- Closes the grease space on the input side of a robot's wrist gear, and supports the input shaft next to its belt pulley.
- Datum: input face of the gear's flange, measured outward.
- Gear flange Ø55, in a pocket of Ø57. Its pilot, Ø40, stands 1.5 mm out. Six M3 screws on Ø49 pass through cap and flange into the arm.
- Bearing 8 × 16 × 5, rubber-sealed on both sides (688-2RS), which keeps the grease in round the shaft; its outer end at 7 mm.
- Pulley: hub Ø10.5 from 7 mm, flange Ø26 from 8.5 mm.
- O-ring 38 × 1 on the pilot's end.
- Grease must go in and out without removing the cap.
- Shaft speed 4,000 rpm; belt pull 30 N at peak, at 12.5 mm.
- 300 a year.

The pulley's flange starts only 8.5 mm out, so the cap has to be flat: a 5 mm disc of Ø55 with a central boss that ends at 8 mm.

Inside, a Ø40 recess centres the cap on the gear's pilot. It is 2.3 mm deep, which leaves 0.8 mm for the 1 mm O-ring, a squeeze of a fifth. The bearing's seat is bored in the same chucking as the recess, so shaft and gear share one axis. It is 0.012 mm under 16 mm for a light press, and a 1 mm lip stops the bearing at 7 mm while the pulley's hub passes through.

Two M4 threads, 15 mm from the axis, open into the grease space outside the boss: one for fresh grease, one for spent. Belt pull is small, so 6061 is strong enough, and it turns quickly. The six screw holes are drilled in a jig.

The model, in CadQuery:

```python
"""Wrist input cap."""

import cadquery as cq

LEAD_IN = 0.5
RING_PRESS = 0.012
O_RING_SQUEEZE = 0.8  # room for an O-ring, as a share of its cord
CLEARANCE = {3: 3.4, 4: 4.5, 5: 5.5, 6: 6.6, 8: 9}

# J5, flat type
flange = 55
gear_circle, screw, screws = 49, 3, 6
pilot, pilot_len = 40, 1.5

CAP_PORTS = [(0, -15), (0, 15)]
PORT_THREAD = 4
B_688_OUTSIDE = 16

cap, shoulder, cord = 5, 7, 1
seat = (B_688_OUTSIDE - RING_PRESS) / 2
recess = pilot_len + O_RING_SQUEEZE * cord
hub = 12
edge = 0.3

# (radius, z)
profile = [
    (pilot / 2, edge),
    (pilot / 2 + edge, 0),
    (flange / 2 - LEAD_IN, 0),
    (flange / 2, LEAD_IN),
    (flange / 2, cap - LEAD_IN),
    (flange / 2 - LEAD_IN, cap),
    (hub, cap),
    (hub, shoulder + 1 - LEAD_IN),
    (hub - LEAD_IN, shoulder + 1),
    (seat - 1.2, shoulder + 1),
    (seat - 1.2, shoulder),
    (seat, shoulder),
    (seat, recess + edge),
    (seat + edge, recess),
    (pilot / 2, recess),
]

piece = cq.Workplane("XZ").polyline(profile).close().revolve(360, (0, 0), (0, 1))

top = cq.Workplane("XY", origin=(0, 0, cap))

# A bolt circle; its holes straddle the x axis
piece = (
    piece.copyWorkplane(top)
    .polarArray(gear_circle / 2, 180 / screws, 360, screws)
    .hole(CLEARANCE[screw])
)

piece = piece.copyWorkplane(top).pushPoints(CAP_PORTS).hole(PORT_THREAD)

result = piece
```
